- Supports one edge of a removable insulating sheet inside a steel switch box; one bracket on each side wall.
- Datum: the axis of the sheet's M4 fixing screw, at the sheet's underside. The wall's inside face is 6.5 mm away and the box floor 52.5 mm below.
- The screw comes from above. Its square nut, 7 x 7 x 3.5 mm, is fixed under the bracket, with one side parallel to the wall.
- The load is only the sheet's weight and the tightening of the screw.
- Dry air; painted together with the box.
- Two per unit, so 6,000 a year.

An angle is enough: a shelf for the sheet and a leg against the wall. At 6,000 a year it is blanked and bent in a press from 1.5 mm DC01, which welds readily to a steel box.

The shelf is 30 mm long and reaches 8 mm inward from the screw. Towards the wall its underside stays flat for 3.5 mm before the bend begins. That is half the nut's width, so the nut sits flat and the screw can still be only 6.5 mm from the wall.

The leg reaches 17 mm below the sheet, and gives a flat 14 mm high for spot welds. The 5 mm hole clears the M4 screw, so only the nut's thread guides it. The corners are rounded to 2 mm.

The model, in CadQuery:

```python
"""Barrier bracket. The origin is on the screw's axis at the shelf's underside, 1.5 mm below the datum."""

import cadquery as cq

WIDTH = 186
SHEET = 1.5
SET_HOLE = 5
BRACKET_Y = 85
BRACKET_W, BRACKET_END, BRACKET_LEG = 30, 8, 14

t = SHEET
bend_start = WIDTH / 2 - SHEET - BRACKET_Y - 2 * t

bracket = (
    cq.Workplane("YZ")
    .moveTo(-BRACKET_END, 0)
    .hLineTo(bend_start)
    .tangentArcPoint((t, -t))
    .vLine(-BRACKET_LEG)
    .hLine(t)
    .vLine(BRACKET_LEG)
    .tangentArcPoint((-2 * t, 2 * t))
    .hLineTo(-BRACKET_END)
    .close()
    .extrude(BRACKET_W / 2, both=True)
)

# The edges that run through the thickness of the bent strip
bracket = bracket.edges("(|Z and <Y) or (|Y and <Z)").fillet(2)
bracket = bracket.faces(">Z").workplane(origin=(0, 0, 0)).hole(SET_HOLE)

result = bracket
```
